- Floor of a removable vibrating-tray unit: everything in the unit stands on it.
- Datum: centre of the upper face; x across, y back.
- Machine base below: M5 threads at (±96, ±46), 5 mm dowels at (±30, 20). The unit must come off from above, with the tray (180 x 128 mm) in place.
- Side cheeks, 8 mm thick, at x = ±86: M4 threads at y = ±40.
- Four voice coils at (±58, ±50), each with two M3 threads 6 mm left and right of its axis.
- Light-board posts, M3, at (±36, ±33); spring anchors, M3 x 5, at (±41, ±56.5); terminal strip, M2.5, at (±24, -10).
- Room: 220 mm wide; frame posts stand 83 mm in front of the centre.
- Each coil pushes and pulls with up to 6 N, many times a second.
- Indoors; 120 a year.

Removal from above sets the outline. The bolts must stand outside the 180 mm tray, so the plate is 204 mm wide, and an M5 head clears the cheeks by nearly 2 mm. At 142 mm deep it stays 12 mm behind the posts.

It is milled from 6061, 10 mm thick. Cheeks and coils are screwed from below, with heads sunk 4.5 mm so that the plate lies flat on the machine. That leaves 5.5 mm under the heads.

Posts, anchors and terminal strip screw into threads from above, so they can go on after the coils. These holes run right through, which is simpler to tap than blind ones.

The two dowel holes are 5.02 mm. They slip over pins fixed in the machine, and the tray returns to the same place under the camera after service. The upper edge has a 0.5 mm chamfer.

The part in OpenSCAD (millimetres):

```openscad
// Feeder base.

$fn = 96;
eps = 0.01;

CLEAR = [[2.5, 2.9], [3, 3.4], [4, 4.5], [5, 5.5], [6, 6.6], [8, 9]];  // clearance holes
SINK = [[3, 6], [4, 8], [5, 10], [6, 11], [8, 15]];  // counterbores for ISO 4762 heads
EASY = 0.02;
LEAD = 0.5;
FEEDER_BASE = [204, 142, 10];
FEEDER_BOLTS = [for (x = [-96, 96], y = [-46, 46]) [x, y]];
FEEDER_DOWELS = [[-30, 20], [30, 20]];
TRAY_W = 180;
TRAY_R = 3;
CHEEK_T = 8;
CHEEK_X = (TRAY_W - CHEEK_T) / 2;
CHEEK_SCREWS = [-40, 40];
FEEDER_SINK = 4.5;
COILS = [for (y = [-50, 50], x = [-58, 58]) [x, y]];
COIL_SCREWS = 6;
ANCHORS = [for (y = [-56.5, 56.5], x = [-41, 41]) [x, y]];
LIGHT_HOLES = [for (x = [-36, 36], y = [-33, 33]) [x, y]];
TERMINAL_STRIP_AT = [0, -10];
TERMINAL_STRIP_PITCH = 8;

function both_sides(x, ys) = [for (s = [-1, 1], y = ys) [s * x, y]];

COIL_BOLTS = [for (p = COILS, s = [-1, 1]) p + [s * COIL_SCREWS, 0]];
TERMINAL_STRIP_BOLTS = [for (s = [-1, 1]) TERMINAL_STRIP_AT + [s * 3 * TERMINAL_STRIP_PITCH, 0]];

wide = FEEDER_BASE[0];
long = FEEDER_BASE[1];
thick = FEEDER_BASE[2];

module at(places) {
    for (p = places)
        translate(p) children();
}

module drill(d, deep) {
    translate([0, 0, -deep])
        cylinder(d = d, h = deep + eps);
}

module sink(d, deep, through) {
    drill(lookup(d, CLEAR), through);
    drill(lookup(d, SINK), deep);
}

// Screw holes with their heads sunk into the underside
module sink_below(d, places) {
    at(places)
        translate([0, 0, -thick])
            mirror([0, 0, 1])
                sink(d, FEEDER_SINK, thick + eps);
}

module plate() {
    hull()
        for (x = [-1, 1], y = [-1, 1])
            translate([x * (wide / 2 - TRAY_R), y * (long / 2 - TRAY_R), -thick]) {
                cylinder(r = TRAY_R, h = thick - LEAD);
                translate([0, 0, thick - LEAD])
                    cylinder(r1 = TRAY_R, r2 = TRAY_R - LEAD, h = LEAD);
            }
}

difference() {
    plate();
    at(FEEDER_BOLTS) drill(lookup(5, CLEAR), thick + eps);
    at(FEEDER_DOWELS) drill(5 + EASY, thick + eps);
    at(concat(LIGHT_HOLES, ANCHORS)) drill(3, thick + eps);
    at(TERMINAL_STRIP_BOLTS) drill(2.5, thick + eps);
    sink_below(4, both_sides(CHEEK_X, CHEEK_SCREWS));
    sink_below(3, COIL_BOLTS);
}
```
